Two air lines, a supply at up to 7 bar and a pilot signal, must run between a standing shaft and a lifter head that turns endlessly round it, with so little friction that the whole swivel drags under 0.1 N m. Heights count from the underside of the head's housing, which a plate closes: the shaft's Ø12 mm spigot reaches down to 28 mm and brings the pilot line in its bore, a Ø6 mm tube inside it reaches down to 12 mm and brings the supply, the Ø20 mm shaft above the spigot ends at 40 mm, and a locknut on it reaches down to 41 mm; the part sits in the housing's Ø44 mm bore, which steps in to Ø42 mm at 39 mm, with the step's edge broken 0.3 mm, and its two G1/8 elbows look out through a slot 14.5 mm wide and 34 mm high. The need is 60 a year.

Low drag means small seals, lightly squeezed: one O-ring on the Ø12 spigot and one on the Ø6 tube, both with 1.5 mm cord. The grooves are 1.325 mm deep from the shaft, a squeeze of 12%.

The part is turned from 6061-T6. Outside, stepped bores and grooves are cut in one chucking, because seals that run off centre would drag. The bores are Ø12.2 and Ø6.2. The grooves lie at 33 and 17 mm, and each port opens below its shaft's end, at 25 and 8 mm. The rings stay in the sleeve and run on plain steel, so neither crosses a port's edge when the shaft goes in.

A milled flat 20 mm from the axis gives the elbows a face to seal on. They stand in the housing's slot and keep the sleeve from turning. At 39 mm high it stays 1 mm under the end of the Ø20 mm shaft and 2 mm under the locknut; the 1 mm chamfer round its top leaves 0.3 mm up to the bore's step, and the outside has 0.05 mm of play to slide in.

CAD program (build123d, mm):

```python
"""Swivel sleeve. It holds both O-rings, so that they run on steel and pass over no port as they go on."""

import math
from collections import namedtuple
from build123d import *

Thread = namedtuple("Thread", "d pitch core clear")
G18 = Thread(9.73, 0.907, 8.8, 10)
DRILL_POINT = 0.3  # height of a 118 degree point, in diameters
LEAD_IN = 0.5
HOUSING_Z = 407  # the housing's underside, z = 0 of the part; the heights listed below count from 407 under it
SPIGOT_D = 12
CORE_D = 6
AIR_HOLE = 5
ORING_GLAND = 1.325
ORING_GROOVE = 2
ORING_PLAY = 0.2
ORINGS = ((SPIGOT_D, 440), (CORE_D, 424))  # bore and height
SWIVEL_SLEEVE_D, SWIVEL_SLEEVE_TOP, SWIVEL_SLEEVE_FLAT, SWIVEL_SLEEVE_PLAY, SWIVEL_FLOORS = 44, 446, 20, 0.05, (429, 412)
SUPPLY_PORT_Z = 415
PILOT_PORT_Z = 432
G18_DEPTH = 8


def aim(point, way, x_way=None):
    """The place at point whose z looks along way."""
    return Location(Plane(point, x_dir=x_way, z_dir=way))


def chamfered(outline):
    """Corners (diameter, z) of a turned outline; a third number chamfers that corner."""
    points = []
    for before, corner, after in zip(outline[-1:] + outline[:-1], outline, outline[1:] + outline[:1]):
        if len(corner) == 2:
            points.append(corner)
            continue
        for other in (before, after):
            share = corner[2] / math.hypot((other[0] - corner[0]) / 2, other[1] - corner[1])
            points.append((corner[0] + (other[0] - corner[0]) * share, corner[1] + (other[1] - corner[1]) * share))
    return points


def half_section(outline):
    """The sketch that is revolved about z into a turned outline."""
    with BuildSketch(Plane.XZ) as section:
        Polygon(*[(d / 2, z) for d, z in chamfered(outline)], align=None)
    return section.sketch


def drilled(d, depth):
    """A hole that ends in the drill's point, down from each current location."""
    with BuildPart() as tool:
        revolve(half_section([(0, 0), (d, 0), (d, -depth), (0, -depth - DRILL_POINT * d)]), Axis.Z)
    add(tool.part, mode=Mode.SUBTRACT)


def sunk(d, depth):
    """A flat-bottomed bore, down from each current location."""
    Cylinder(d / 2, depth, align=(Align.CENTER, Align.CENTER, Align.MAX), mode=Mode.SUBTRACT)


def tapped(thread, depth):
    """A blind thread, drilled three pitches deeper."""
    drilled(thread.core, depth + 3 * thread.pitch)
    sunk(thread.d, depth)


def block(xs, ys, zs, mode=Mode.ADD):
    with Locations((xs[0], ys[0], zs[0])):
        Box(xs[1] - xs[0], ys[1] - ys[0], zs[1] - zs[0], align=Align.MIN, mode=mode)


def both(size):
    return -size / 2, size / 2


def groove(root, low, high, outside):
    revolve(half_section([(root, low), (outside, low), (outside, high), (root, high)]), Axis.Z, mode=Mode.SUBTRACT)


SWIVEL_SLEEVE_H, SWIVEL_SLEEVE_FIT = SWIVEL_SLEEVE_TOP - HOUSING_Z, SWIVEL_SLEEVE_D - SWIVEL_SLEEVE_PLAY
SWIVEL_SLEEVE_OUTLINE = [(0, 0), (SWIVEL_SLEEVE_FIT, 0), (SWIVEL_SLEEVE_FIT, SWIVEL_SLEEVE_H, 1), (0, SWIVEL_SLEEVE_H)]
SLEEVE_BORES = [(d + ORING_PLAY, SWIVEL_SLEEVE_TOP - floor) for (d, _), floor in zip(ORINGS, SWIVEL_FLOORS)]  # diameter, depth
ORING_GROOVES = [(d + 2 * ORING_GLAND, *[z - HOUSING_Z + edge for edge in both(ORING_GROOVE)]) for d, z in ORINGS]  # diameter, from and to

with BuildPart() as sleeve:
    revolve(half_section(SWIVEL_SLEEVE_OUTLINE), Axis.Z)
    block(both(SWIVEL_SLEEVE_D), (SWIVEL_SLEEVE_FLAT, SWIVEL_SLEEVE_D), (0, SWIVEL_SLEEVE_H), Mode.SUBTRACT)
    with Locations((0, 0, SWIVEL_SLEEVE_H)):
        for d, depth in SLEEVE_BORES:
            drilled(d, depth)
        CounterSinkHole(1, SLEEVE_BORES[0][0] / 2 + LEAD_IN, 1, 90)
    for d, low, high in ORING_GROOVES:
        groove(0, low, high, d)
    with Locations([aim((0, SWIVEL_SLEEVE_FLAT, z - HOUSING_Z), (0, 1, 0)) for z in (SUPPLY_PORT_Z, PILOT_PORT_Z)]):
        tapped(G18, G18_DEPTH)
        drilled(AIR_HOLE, SWIVEL_SLEEVE_FLAT)

result = sleeve.part
```
